The rear end of a cart's drawbar hinges on a fixed cross shaft between two posts, and something must keep it in the middle. We need one such part on each side of the drawbar, 6 a year.

Measure from the drawbar's middle, along the 16 mm shaft. The drawbar's bronze bush ends in a flange 26 mm across, whose face is at 18.3 mm. The post's inner face is at 160 mm; it is an aluminium profile with an 8.2 mm slot running up its middle. The drawbar swings 12° up and down and must never bind.

When the robot turns hard against its lock, the drawbar pushes sideways with up to 700 N. Indoors, dry, no lubrication. The parts go on as the shaft is fitted.

The part only fills a gap along a shaft, so a length of tube does it. The gap is 160 - 18.3 = 141.7 mm. I cut the tube to 141 mm, which leaves 0.7 mm on each side, so the drawbar swings freely and still stays central.

The bore is 17 mm, a loose fit on the 16 mm shaft, because the tube locates nothing across it. The outside is 20 mm. That lies within the bush's 26 mm flange, and is wide enough to bridge the post's 8.2 mm slot and bear on the metal at both sides.

With a 1.5 mm wall the section is 87 mm², so 700 N gives 8 MPa. Aluminium 6061-T6 is ample, and needs no coating indoors. Sawing is the only cut, followed by tumbling, so that no burr scores the bronze flange.

The part in CadQuery (millimetres):

```python
"""Pitch spacer. z = 0 is its end at the post, and z runs along the shaft toward the drawbar."""

import cadquery as cq

CELL = 30
BUSH_FLANGE = (26, 2.3)
DRAWBAR_W = 32
COUPLER_POST_X = 175

PITCH_SPACER_L = COUPLER_POST_X - (CELL + DRAWBAR_W) / 2 - BUSH_FLANGE[1] - 0.7
bore = 17
outside = 20
length = PITCH_SPACER_L

result = cq.Workplane("XY").circle(outside / 2).circle(bore / 2).extrude(length)
```
